The rear idler of a rubber track sits in a fork that slides to set the tension. This part is the fork's bridge, between its two cheeks and the slide.

Take heights from the idler's axle. The cheeks are 3 mm thick, their inner faces are 110 mm apart, and their front ends run from 22 below to 78 above. The slide is a 40 mm square tube with 3 mm walls, closed at its far end, that meets the bridge's front face on the track's centreline with its axis 40 above.

At full drive torque the track pulls the idler forward with about 5 kN, half through each cheek. The track's guide lugs, 60 mm wide overall, pass overhead at 86 and can sag by 20. Mud is constant. 600 a year.

Each cheek pushes with 2.5 kN, 36.5 mm outside the tube's wall, so the plate bends by about 91 N m. A 6 mm plate with 86 mm of height has a section modulus of 516 mm³, which gives roughly 180 MPa if the whole height shares the load. The pull also acts 40 mm below the tube's axis, which adds to that, so I take S355.

The blank is 110 x 100 mm, to fill the space between the cheeks. Lugs that sag to 66 mm would strike its top edge at 78, so the middle is notched 14 mm deep, down to 64. The notch is 84 mm wide at its floor, 12 mm clear of the lugs on each side, and flares upward.

An 8 mm hole opens into the slide tube and vents it during welding. The part is laser-cut and tumbled.

CAD program (FreeCAD, mm):

```python
"""Fork plate: y is up, from 28 above the idler's axle, and z points forward to the slide.

FORK_LOW and FORK_TOP are heights above the ground, where the axle lies at 222.
"""

import FreeCAD as App
import Part
from FreeCAD import Vector

BEAM_IN = 55
FORK_T = 6
FORK_LOW = 200
FORK_TOP = 300
FORK_NOTCH_HALF, FORK_NOTCH = 42, 14  # the guide lugs of a sagging track pass through it

top = (FORK_TOP - FORK_LOW) / 2
half = [(BEAM_IN, -top), (BEAM_IN, top), (FORK_NOTCH_HALF + FORK_T, top, 2), (FORK_NOTCH_HALF, top - FORK_NOTCH, 4)]
corners = [Vector(c[0], c[1], 0) for c in half] + [Vector(-c[0], c[1], 0) for c in reversed(half)]
plate = Part.Face(Part.makePolygon(corners + corners[:1])).extrude(Vector(0, 0, FORK_T))

# round the notch's corners on both sides
for x, y, radius in half[2:]:
    middles = [Vector(x, y, FORK_T / 2), Vector(-x, y, FORK_T / 2)]
    edges = [e for e in plate.Edges if any((e.CenterOfMass - m).Length < 0.001 for m in middles)]
    plate = plate.makeFillet(radius, edges)

plate = plate.cut(Part.makeCylinder(4, FORK_T))  # vents the slide tube

result = plate
Part.show(result)
```
